In a reel's drag, a turning lever has to become a straight push. The lever carries two opposite helical ramps, 4.5 mm lead, between radii 4.55 and 7.2 mm. Your part rides on them without turning and pushes an adjusting knob outward.

Zero is the mouth of a socket in the side plate: 9 mm bore, two flats 7.3 mm apart, corners rounded to 1.6 mm, 5.9 mm deep. The ramp contact moves from 1.6 mm (free) to 3.1 mm (full drag) beyond it. The knob's flat face lies 4.0 mm beyond the contact. Its 15 mm plug has an O-ring, 12.5 × 1.5 mm in a 12.8 mm groove, centred 2.1 mm from that face; the O-ring needs a wall to seal and rub against, so that the setting holds. The knob widens 5.2 mm from its face. A 4.97 mm shaft passes through everything. The lever's bore round the part is 22.5 mm.

Thrust reaches 607 N. Greased, with salt spray outside.

Sliding contact under load settles the material. Each of the two lugs carries about 304 N on a 2.65 mm line. With a 4 mm crown radius the contact pressure is about 1,000 MPa where the line bears evenly, so the part is 420 stainless, turned, milled, hardened and passivated. As drawn it doesn't bear evenly: the ramps are steeper toward the axis, so a new lug touches at 4.55 mm and stands 0.03 mm clear at 7.2 mm, which more than doubles the pressure at the inner end. Between hardening and passivating, the lugs must be lapped on such ramps until the contact mark spans the line.

A stem 7.2 mm long with two flats slides in the socket with 0.2 mm of play. It stays engaged by 5.6 mm at free and 4.1 mm at full drag, and resists the roughly 0.8 Nm with which the ramps try to turn it. The flats also ensure that the lugs point the right way.

The outer end is a cup. Its floor takes the knob's thrust, and its 15.2 mm bore squeezes the O-ring by about a fifth, for both seal and friction. The mouth opens to 15.8 mm to lead the ring in. The rim stops 0.8 mm short of the wider part of the knob.

The part in CadQuery (millimetres):

```python
"""Follower.

z = 0 is the crowns of the lugs, 1.6 mm (free) to 3.1 mm (full drag) beyond the socket's mouth; z points outward, to the knob.
"""

import math

import cadquery as cq

SOCKET_D = 9
SOCKET_AF = 7.3
RAMP_R = 7.2
KEY_PLAY, STEM_L = 0.2, 7.2  # the stem has two flats, so it fits only as its two lugs need
KEY_D = SOCKET_D - KEY_PLAY
FOLLOWER_D, LUG_W, LUG_H, LUG_CROWN, CUP_FLOOR, CUP_RIM = 17.6, 3, 2.1, 4, 4, 8.4

# lugs, with a crowned underside
crown_z = LUG_CROWN - math.sqrt(LUG_CROWN**2 - (LUG_W / 2) ** 2)
lugs = (
    cq.Workplane("YZ")
    .moveTo(-LUG_W / 2, LUG_H)
    .lineTo(-LUG_W / 2, crown_z)
    .threePointArc((0, 0), (LUG_W / 2, crown_z))
    .lineTo(LUG_W / 2, LUG_H)
    .close()
    .extrude(12, both=True)
)

cup = cq.Workplane("XY", origin=(0, 0, LUG_H)).circle(12).extrude(10)

# stem with two flats
flat_y = (SOCKET_AF - KEY_PLAY) / 2
flat_x = math.sqrt((KEY_D / 2) ** 2 - flat_y**2)
stem = (
    cq.Workplane("XY")
    .moveTo(flat_x, flat_y)
    .threePointArc((KEY_D / 2, 0), (flat_x, -flat_y))
    .lineTo(-flat_x, -flat_y)
    .threePointArc((-KEY_D / 2, 0), (-flat_x, flat_y))
    .close()
    .extrude(STEM_L, both=True)
    .edges("|Z")
    .fillet(1.6)
)

# turned outline, with the bore and the cup
outline = (
    cq.Workplane("XZ")
    .moveTo(5.1 / 2, -STEM_L)
    .lineTo((KEY_D - 0.6) / 2, -STEM_L)
    .lineTo(KEY_D / 2, 0.3 - STEM_L)
    .lineTo(KEY_D / 2, 0)
    .lineTo(RAMP_R, 0)
    .lineTo(RAMP_R, LUG_H)
    .lineTo(FOLLOWER_D / 2, 3.5)
    .lineTo(FOLLOWER_D / 2, CUP_RIM)
    .lineTo(15.8 / 2, CUP_RIM)
    .lineTo(15.2 / 2, CUP_RIM - 0.8)
    .lineTo(15.2 / 2, CUP_FLOOR + 0.5)
    .tangentArcPoint((-0.5, -0.5))
    .lineTo(5.1 / 2, CUP_FLOOR)
    .close()
    .revolve(360, (0, 0, 0), (0, 1, 0))
)

result = lugs.union(cup).union(stem).intersect(outline)
```
